- The last wheel of a steering servo and the shaft that carries the horn, in one part.
- Datum: wheel underside on the axis, z up, mm.
- Driven at 26:9 by a PBT pinion: 9 teeth, module 0.6, 22.5°, shift +0.35, tip Ø6.95, 10.8 away at −x, z 0–6. Above it a Ø14.9 wheel turns on the same axis.
- Bushes 6×9×3, edges chamfered 0.2: one at z 1.1–4.1 turns with this part on a fixed post; one fixed at z 10.1–13.1.
- Sensor shaft Ø3, 2 across flats, z 3.8–6.9, flats facing ±y in mid-travel, must turn without play.
- Horn: 25 teeth, Ø5.9, z 14.3–18.3; 2.6 self-tapping screw.
- Stops from y ±4.6 outward, z 6–10.6, 1.3 behind the radial lines at ±95° from +x.
- Side walls 8.7 from the axis.
- Stall 0.59 N·m, link pull 39 N. Damp, to 50 °C.
- 100,000 a year.

Wheel, journal, stop lug and spline come from one mould in glass-filled nylon, so no joint has to carry 0.59 N·m. Nylon also avoids running PBT on PBT.

The wheel has 26 teeth, 5.7 mm wide, to spread 590 / 8.02 = 74 N. A socket for the lower bush cores it to a 1.6 mm web. The shaft is weakest at the spline's root: 590 / 27.5 = 21 MPa in shear, with the horn screw's hole taken off.

The journal is 5.92 mm, so it still turns in a 6 mm bush when damp. The hub must stay slim on the side of the neighbouring wheel and would slip into the bush's chamfer. A heel of 3.9 mm radius on the far side meets the bush's face instead.

Four crush ribs in the slot pinch the sensor's flats. The lug is 2.6 mm wide and reaches 6.9 mm, so it overlaps the stops by about 2.2 mm.

CAD program (CadQuery, mm):

```python
"""Output gear."""

from math import acos, cos, pi, radians, sin, tan
import cadquery as cq

DRAFT = 0.5
WALL = 1.1
LEAD_IN = 0.3
CRUSH_R, SEAT_PLAY, SEAT_GRIP = 0.35, 0.06, 0.08  # a ribbed seat is this much wider than what it holds, and its ribs this much tighter
RING_Z = 40.8
BOARD_T = 0.8
BOARD_Z = 3.15
MOTOR_L = 18
MOTOR_GAP = 0.15
POT_SHAFT_D, POT_FLATS, POT_KEY_L, POT_PINCH = 3, 2, 2.8, 0.08
BOARD_TOP = BOARD_Z + BOARD_T
MOTOR_Z = BOARD_TOP + MOTOR_GAP + MOTOR_L
STAGES = [
    (0.3, 10, 48, 20, 0.4, 3.84, 14.76, 0.09),
    (0.4, 8, 37, 22.5, 0.4, 4.28, 15.6, 0.07),
    (0.45, 9, 31, 25, 0.35, 5.18, 14.88, 0.05),
    (0.6, 9, 26, 22.5, 0.35, 6.95, 17, 0.05),
]
MOTOR_CENTRES, PIN_CENTRES, OUTPUT_CENTRES = 8.7, 9.1, 10.8  # between the axes of meshing gears
WHEEL_FOOT = 0.1
CENTRES = [MOTOR_CENTRES, PIN_CENTRES, PIN_CENTRES, OUTPUT_CENTRES]
RATIOS = [wheel / pinion for _, pinion, wheel, *_ in STAGES]  # 221 : 1 in all
END_PLAY, TOP_PLAY = 0.1, 0.2  # under and over the gears
THRUST_H, WHEEL_GAP = 0.2, 0.3  # the boss under the gear that the motor drives, and the gap between wheels
WHEEL_T = [1, 1.7, 3.3, 5.7]
WEB_T = 1.6
DECK_T = 1
DECK_Z = MOTOR_Z + DECK_T
GEAR1_Z = DECK_Z + THRUST_H + END_PLAY
GEAR2_Z = GEAR1_Z + WHEEL_T[0] + WHEEL_GAP
OUTPUT_Z = GEAR2_Z + WHEEL_T[1] + WHEEL_GAP
SPLINE_TEETH, SPLINE_D, SPLINE_ROOT_D, SPLINE_Z, SPLINE_TOP = 25, 5.9, 5.3, 41, 45  # 25T standard servo spline
HORN_HOLE, HORN_HOLE_DEPTH = 2.1, 7.5  # for a 2.6 mm self-tapping horn screw
INDEX_R, INDEX_ANGLE, INDEX_D = 2, -22, 0.7
BUSH_D = 9
BUSH_H = 3
BUSH_RIBS = 6
JOURNAL_D, NECK_L, HUB_D, HEEL_R = 5.92, 1.1, 6.3, 3.9  # the journals leave room for the nylon to swell; the heel is the hub's shoulder, on the side away from the gear that drives this one
UPPER_BUSH_Z = RING_Z - 1 - BUSH_H
SOCKET_H = WHEEL_T[3] - WEB_T
LUG_R = 6.9
LUG_W = 2.6
LUG_H = 2.6
SLOPE = tan(radians(DRAFT))


def level(z):
    return cq.Workplane("XY", origin=(0, 0, z))


def polar(radius, angle):
    return radius * cos(angle), radius * sin(angle)


def cone(bottom_r, top_r, height, z=0):
    """An upright cone that stands at height z."""
    return cq.Workplane(obj=cq.Solid.makeCone(bottom_r, top_r, height, cq.Vector(0, 0, z)))


def involute(base_r, radius):
    """The angle through which an involute has turned at this radius."""
    roll = acos(min(base_r / radius, 1))
    return tan(roll) - roll


def gear_outline(teeth, base_r, half_base, foot_r, tip_r, tooth_at):
    """Involute teeth, 2 x half_base radians thick on the base circle; below foot_r one round joins flank to flank. One tooth points to tooth_at degrees."""
    step = 2 * pi / teeth
    flank = [(r, half_base - involute(base_r, r)) for r in (foot_r + (tip_r - foot_r) * (k / 6) ** 1.5 for k in range(7))]
    half_gap = step / 2 - flank[0][1]
    lean = half_gap + acos(min(base_r / foot_r, 1))
    root_r = foot_r * (cos(half_gap) - sin(half_gap) * (1 - sin(lean)) / cos(lean))
    outline = cq.Workplane("XY").moveTo(*polar(foot_r, radians(tooth_at) - flank[0][1]))
    for tooth in range(teeth):
        middle = radians(tooth_at) + tooth * step
        rise = [polar(r, middle - half) for r, half in flank]
        fall = [polar(r, middle + half) for r, half in reversed(flank)]
        outline = (
            outline.spline(rise[1:], includeCurrent=True)
            .threePointArc(polar(tip_r, middle), fall[0])
            .spline(fall[1:], includeCurrent=True)
            .threePointArc(polar(root_r, middle + step / 2), polar(foot_r, middle + step / 2 + half_gap))
        )
    return outline.close()


def pinion_base(stage):
    """The pinion's base radius, and half the angle of a tooth there."""
    module, teeth, _, angle, shift, *_ = STAGES[stage]
    alpha = radians(angle)
    return module * teeth / 2 * cos(alpha), (pi / 2 + 2 * shift * tan(alpha)) / teeth + tan(alpha) - alpha


def wheel_outline(stage, toward):
    """A gap faces the pinion. The teeth fill the pinion's gaps, less the backlash."""
    module, _, teeth, *_, pinion_d, tip_d, backlash = STAGES[stage]
    (pinion_r, pinion_half), ratio = pinion_base(stage), RATIOS[stage]
    base_r, pitch_r = pinion_r * ratio, CENTRES[stage] * ratio / (ratio + 1)
    half_base = pi / teeth + involute(base_r, pitch_r) * (1 + 1 / ratio) - pinion_half / ratio - backlash / (2 * pitch_r)
    return gear_outline(teeth, base_r, half_base, CENTRES[stage] - pinion_d / 2 + WHEEL_FOOT * module, tip_d / 2, toward + 180 / teeth)


def ribbed_seat(diameter, ribs, depth):
    """The hole for a round part, with crush ribs that centre it and a lead-in at z = 0"""
    crush_ribs = (
        cq.Workplane("XY")
        .polarArray((diameter - SEAT_GRIP) / 2 + CRUSH_R, 180 / ribs, 360, ribs)
        .circle(CRUSH_R)
        .extrude(depth)
    )
    return (
        cq.Workplane("XY")
        .circle((diameter + SEAT_PLAY) / 2)
        .extrude(depth)
        .cut(crush_ribs)
        .union(cone(diameter / 2 + LEAD_IN / 2 + SEAT_PLAY, diameter / 2 - LEAD_IN / 2, LEAD_IN))
    )


def output_socket():
    """The seat of the lower bush, the slot that turns the potentiometer, and a core on up the shaft"""
    core_h = SPLINE_TOP - HORN_HOLE_DEPTH - WALL - OUTPUT_Z
    slot = level(SOCKET_H).rect(POT_SHAFT_D + 0.4, POT_FLATS + 0.2).extrude(POT_KEY_L + LEAD_IN)
    crush_ribs = (  # four crush ribs take the play out of the feedback
        level(SOCKET_H + POT_KEY_L / 2)
        .rarray(POT_SHAFT_D / 2, POT_FLATS - POT_PINCH + 2 * CRUSH_R, 2, 2)
        .circle(CRUSH_R)
        .extrude(POT_KEY_L)
    )
    return (
        ribbed_seat(BUSH_D, BUSH_RIBS, SOCKET_H)
        .union(slot.cut(crush_ribs))
        .union(cone(POT_FLATS / 2, POT_FLATS / 2 - SLOPE * core_h, core_h))
    )


tip, step, hub_h = SPLINE_TOP - OUTPUT_Z, 2 * pi / SPLINE_TEETH, UPPER_BUSH_Z - TOP_PLAY - OUTPUT_Z - WHEEL_T[3]
hub_draft = 1.5
hub_lean = hub_h * tan(radians(hub_draft))

gear = wheel_outline(3, 180).extrude(WHEEL_T[3])

# the hub with its heel, which the upper bush holds down
wedge = (
    level(WHEEL_T[3])
    .polyline([(0, 0), (2 * HEEL_R, -2 * HEEL_R), (2 * HEEL_R, 2 * HEEL_R)])
    .close()
    .extrude(hub_h, taper=hub_draft)
)
heel = cone(HEEL_R, HEEL_R - hub_lean, hub_h, WHEEL_T[3]).intersect(wedge)
hub = cone(HUB_D / 2, HUB_D / 2 - hub_lean, hub_h, WHEEL_T[3]).union(heel)
gear = gear.union(hub)

# stop lug
gear = gear.union(level(WHEEL_T[3]).box(LUG_R, LUG_W, LUG_H, centered=(False, True, False)))

# a drafted neck leads from the journal to the spline
neck_z = SPLINE_Z - NECK_L - OUTPUT_Z
gear = gear.union(cq.Workplane("XY").circle(JOURNAL_D / 2).extrude(neck_z))
gear = gear.union(cone(JOURNAL_D / 2, SPLINE_D / 2, NECK_L, neck_z))

tooth = [(SPLINE_ROOT_D, -0.42), (SPLINE_D, -0.12), (SPLINE_D, 0.12), (SPLINE_ROOT_D, 0.42)]
spline = (
    level(SPLINE_Z - OUTPUT_Z)
    .polyline([polar(d / 2, (k + turn) * step) for k in range(SPLINE_TEETH) for d, turn in tooth])
    .close()
    .extrude(SPLINE_TOP - SPLINE_Z)
)
gear = gear.union(spline)

# lead-in for the horn
horn_lead_in = (
    cq.Workplane("XZ")
    .polyline([(SPLINE_D / 2 - 0.15, tip), (SPLINE_D / 2 + 0.15, tip - 0.3), (SPLINE_D / 2 + 0.15, tip)])
    .close()
    .revolve(360, (0, 0), (0, 1))
)
gear = gear.cut(horn_lead_in)

gear = gear.cut(cone(HORN_HOLE / 2 - SLOPE * HORN_HOLE_DEPTH, HORN_HOLE / 2, HORN_HOLE_DEPTH, tip - HORN_HOLE_DEPTH))
gear = gear.cut(cone(HORN_HOLE / 2 - 0.1, HORN_HOLE / 2 + 0.15, 0.4, tip - 0.4))
index_x, index_y = polar(INDEX_R, radians(INDEX_ANGLE))
gear = gear.cut(cone(INDEX_D / 4, INDEX_D / 2, 0.15, tip - 0.15).translate((index_x, index_y, 0)))

gear = gear.cut(output_socket())

result = gear
```
